On a ball screw shaft the step from the 10 mm journal to the 12 mm thread is narrow, and the ball groove cuts through it, so a bearing can't seat there squarely. Design the spacer that lies between this step and the bearing's inner ring, whose face is 5 mm away. The inner ring is 10 mm in bore and 13.6 mm outside; the outer ring beside it stands still, as does a plate with a 16 mm bore round the spacer. The spacer turns with the shaft and passes about 1.5 kN of preload and up to 1,080 N of thrust. The yearly number is 5,000.

Squareness matters most: a tilted face would cock the bearing. I turn a plain ring from C45 bar and grind both ends parallel to a length of 5 mm.

The bore is 10.03 mm, so the ring slides onto the journal yet stays centred. Its edges are chamfered 0.3 mm, which keeps them out of the corner at the shaft's step.

Toward the bearing the ring starts at 13 mm across, 0.3 mm inside the inner ring's edge all round, so it can't rub on the outer ring. Over the first millimetre it widens to 14.5 mm, which leaves 0.75 mm to the fixed plate. The full ring of metal bridges the gap that the ball groove leaves in the step and offers the bearing an unbroken face.

The part in FreeCAD (millimetres):

```python
"""Front collar."""

import FreeCAD as App
import Part
from FreeCAD import Vector

EDGE = 0.4
COLLAR_D, COLLAR_NOSE_D, COLLAR_NOSE_L, COLLAR_BORE = 14.5, 13, 1, 10.03
FRONT_COLLAR_L, COLLAR_EDGE = 5, 0.3

# Half section in XY, with both bore edges chamfered
points = [
    Vector(COLLAR_EDGE, COLLAR_BORE / 2, 0),
    Vector(FRONT_COLLAR_L - COLLAR_EDGE, COLLAR_BORE / 2, 0),
    Vector(FRONT_COLLAR_L, COLLAR_BORE / 2 + COLLAR_EDGE, 0),
    Vector(FRONT_COLLAR_L, COLLAR_D / 2 - EDGE, 0),
    Vector(FRONT_COLLAR_L - EDGE, COLLAR_D / 2, 0),
    Vector(COLLAR_NOSE_L, COLLAR_D / 2, 0),
    Vector(0, COLLAR_NOSE_D / 2, 0),
    Vector(0, COLLAR_BORE / 2 + COLLAR_EDGE, 0),
]
section = Part.Face(Part.makePolygon(points + [points[0]]))
collar = section.revolve(Vector(0, 0, 0), Vector(1, 0, 0), 360)

result = collar
Part.show(result)
```
